- Braces welded right-angled corners in a CNC router. One shape must serve two places; 60 a year in all.
- Place A, two pieces: under a motor shelf on top of an upright plate. The shelf stands out 36 mm from the plate's face, and the plate runs down several hundred millimetres. A 1.75 kg motor sits on the shelf, mostly behind the plate, and its torque of up to 3.4 N m comes through the same corner.
- Place B, one piece: under a bearing shelf on an end plate. The shelf is 104 mm deep, and the end plate goes down only 44 mm below it. The load is about 11 N, 78 mm out from the end plate: 8 N from the screw and 3 N from the bearing unit itself.
- All plates are 6 mm steel, painted after welding.

Each place has one short side and one long side, only turned round. In A the shelf offers 36 mm; in B the end plate offers 44 mm. A short leg of 36 mm suits both. The long leg is 84 mm: down the plate in A, out along the shelf in B, where it reaches past the bearing's load at 78 mm.

The loads are small, so I keep to 6 mm S235 like the plates around it, laser-cut. One welding setting then does for all of them.

The long leg ends in a blunt toe 11 mm wide with a 3 mm radius, not in a point, which the weld would burn away. There is an 8 mm hole, 14 mm in from the short leg's edge and 22 mm from the long one's.

The square corner is clipped by 8 mm along each leg, at 45°. Where the shelf and its plate are joined by a 3 to 4 mm fillet weld on this side, a sharp corner would ride on the weld and the legs would stand up to 2 mm off the plates. With the clip, each leg starts at least 4 mm beyond the weld's edge and lies flat.
 The piece is flat and has no left or right, so any one fits any place.

The model, in build123d:

```python
"""Gusset."""

import math
from build123d import *

PLATE = 6
RAIL_HEIGHT = 27
BLOCK_CENTRE = 23
Y_AXIS_Y = -22
CARRIAGE_Y = Y_AXIS_Y - BLOCK_CENTRE
Z_AXIS_Y = CARRIAGE_Y - PLATE - BLOCK_CENTRE
Z_PLATE_Y = Z_AXIS_Y - RAIL_HEIGHT
SHELF_FRONT = -143
GUSSET_H = 84
GUSSET_TOE = 11
GUSSET_CLIP = 8  # clears the fillet weld between the shelf and its plate
GUSSET_HOLE = (22, 14, 8)


def holes(points, d):
    with Locations(*points):
        Hole(d / 2)


def corners(sketch, points):
    return [v for v in sketch.vertices() if any(math.dist((v.X, v.Y), p) < 0.01 for p in points)]


reach = Z_PLATE_Y - PLATE - SHELF_FRONT
with BuildPart() as part:
    with BuildSketch() as outline:
        Polygon((GUSSET_CLIP, 0), (0, -GUSSET_CLIP), (0, -GUSSET_H), (GUSSET_TOE, -GUSSET_H), (reach, 0), align=None)
        fillet(corners(outline, [(GUSSET_TOE, -GUSSET_H)]), 3)
    extrude(amount=PLATE)
    holes([(GUSSET_HOLE[0], -GUSSET_HOLE[1])], GUSSET_HOLE[2])

result = part.part
```
